Holds worm and motor of a camera's tilt drive at their centres. Datum: on the mounting face, under the worm's middle; x away from the worm wheel, y along the worm, z off the face; mm.
- Plastic block below: pegs 3 across and 2.5 high at (-2.5, 5.5) and (11, -6); M2.5 screws from below at (4, 5.5) and (17, 3).
- Worm axis at z 13.3. Two flanged bearings 9 across, flanges 10.3 x 1 facing outward with their seats at y ±12.5, bodies reaching in to ±9.5. Thrust 40 N both ways.
- Worm wheel, 15.6 radius, centred at x -18.85, z 10.8 to 15.8.
- Motor 20 x 20 x 33, its long edges chamfered by 1, axis at x 16.55, z 13.3, front face at y -9.5, body toward +y; pilot 15, four M2 on a 16 square. It makes 2.3 W, to be led away.
- Gears run outside y -13.5.
- 2,000 yearly.

Both bearing seats, the motor's pilot and the gear centres belong in one set-up, and the motor's heat wants metal. A length of 25 x 25 x 3 aluminium channel already has two walls at the right distance, so it is sawn off and milled.

Each wall is 3 mm thick, the length of a bearing body inside its flange. The flanges rest on the outer faces and take the 40 N either way. The seats are 0.01 mm under size for a light press.

The channel starts at x -6. There the wheel is 8.85 mm from the middle and the walls 9.5, so it just enters between them; 1 mm further out it would touch.

The motor bolts to the inside of the near wall. Its body needs the room beyond, so the far wall ends at x 6, half a millimetre before the motor, with a 2.5 mm radius at the step, which clears the motor's chamfered edge by 0.1 mm. The floor clears the motor by 0.3 mm and takes the peg holes and two M2.5 threads.

The part in build123d (millimetres):

```python
"""Worm bracket. A length of channel; the worm lies along y through both walls, and the motor beside it on the near wall, which draws off its heat.
The mounting face lies at z = 19.3, not at 0; x and y start under the worm's middle."""

from math import radians, tan
from build123d import *

DRAFT = 0.6  # degrees, lean's default, which nothing on this part uses
MODULE = 0.5
SLIP = 0.03
TILT_FLANGE_T = 0.8
TILT_X = 15
BLOCK_Z = TILT_X + TILT_FLANGE_T
BLOCK_T = 3.5
WORM_X = 32.6
TILT_PINION_TEETH, TILT_GEAR_TEETH, CUT_PLAY = 20, 46, 0.05  # spur stage from the motor to the worm
SPUR_CENTRES = MODULE * (TILT_PINION_TEETH + TILT_GEAR_TEETH) / 2 + CUT_PLAY
CHANNEL_W, CHANNEL_T, BRACKET_X, BRACKET_STEP, BRACKET_ROUND = 25, 3, (-6, 28), 6, 2.5  # along the channel from the worm; its far wall ends beside the motor
BRACKET_SCREWS, BRACKET_PEGS, BRACKET_PEG_D = [(4, 5.5), (17, 3)], [(-2.5, 5.5), (11, -6)], 3
WORM_SEAT = 9
WORM_SEAT_PRESS = 0.01
BRACKET_Z = BLOCK_Z + BLOCK_T
WALL_Y = CHANNEL_W / 2 - CHANNEL_T
TILT_MOTOR_PITCH = 16
TILT_MOTOR_PILOT = 15
M2_CLEAR_D = 2.2


def lean(depth, angle=DRAFT):
    return depth * tan(radians(angle))


TILT_MOTOR_SCREWS = [(a * TILT_MOTOR_PITCH / 2, b * TILT_MOTOR_PITCH / 2) for a in (-1, 1) for b in (-1, 1)]
WORM_PLANE = Plane((0, 0, WORM_X), x_dir=(1, 0, 0), z_dir=(0, 1, 0))
CUT = Mode.SUBTRACT


class Peg(BasePartObject):
    """A round boss or hole along z, d across at z0. It narrows toward z1 by its draft, or widens if that is negative."""

    def __init__(self, d, z0, z1, draft=0, mode=Mode.ADD):
        plane, h = Plane((0, 0, z0), x_dir=(1, 0, 0), z_dir=(0, 0, z1 - z0)), abs(z1 - z0)
        super().__init__(Solid.make_cone(d / 2, d / 2 - lean(h, draft), h, plane) if draft else Solid.make_cylinder(d / 2, h, plane), mode=mode)


class Pad(BasePartObject):
    """A square pad, rib or pocket along z, w x h at z0. It narrows toward z1 by its drafts in x and y."""

    def __init__(self, w, h, z0, z1, draft=(0, 0), radius=0, mode=Mode.ADD):
        less = [2 * lean(abs(z1 - z0), angle) for angle in draft]
        solid = Solid.make_loft([Wire.make_rect(w, h, Plane.XY.offset(z0)), Wire.make_rect(w - less[0], h - less[1], Plane.XY.offset(z1))], ruled=True)
        super().__init__(solid.fillet(radius, solid.edges()) if radius else solid, mode=mode)


length, middle, seat = BRACKET_X[1] - BRACKET_X[0], sum(BRACKET_X) / 2, WORM_SEAT - WORM_SEAT_PRESS
floor, top = BRACKET_Z + CHANNEL_T, BRACKET_Z + CHANNEL_W
with BuildPart() as bracket:
    with Locations((middle, 0)):
        Pad(length, CHANNEL_W, BRACKET_Z, top)
        Pad(length, 2 * WALL_Y, floor, top, mode=CUT)
    with Locations((BRACKET_STEP + length / 2, CHANNEL_W / 2)):
        Pad(length, 2 * CHANNEL_T, floor, top, mode=CUT)
    fillet(bracket.edges().sort_by_distance((BRACKET_STEP, WALL_Y + CHANNEL_T / 2, floor))[0], BRACKET_ROUND)
    for d, places in ((BRACKET_PEG_D + 0.1, BRACKET_PEGS), (2.5, BRACKET_SCREWS)):
        with Locations(*places):
            Peg(d, BRACKET_Z, floor, mode=CUT)
    with Locations(WORM_PLANE):
        Peg(seat, -CHANNEL_W / 2, CHANNEL_W / 2, mode=CUT)
        for side in (-1, 1):
            Peg(seat + 0.4, side * CHANNEL_W / 2, side * (CHANNEL_W / 2 - 0.3), 45, mode=CUT)
        with Locations((SPUR_CENTRES, 0)):
            Peg(TILT_MOTOR_PILOT + SLIP, -CHANNEL_W / 2, -WALL_Y, mode=CUT)
            with Locations(*TILT_MOTOR_SCREWS):
                Peg(M2_CLEAR_D, -CHANNEL_W / 2, -WALL_Y, mode=CUT)

result = bracket.part
```
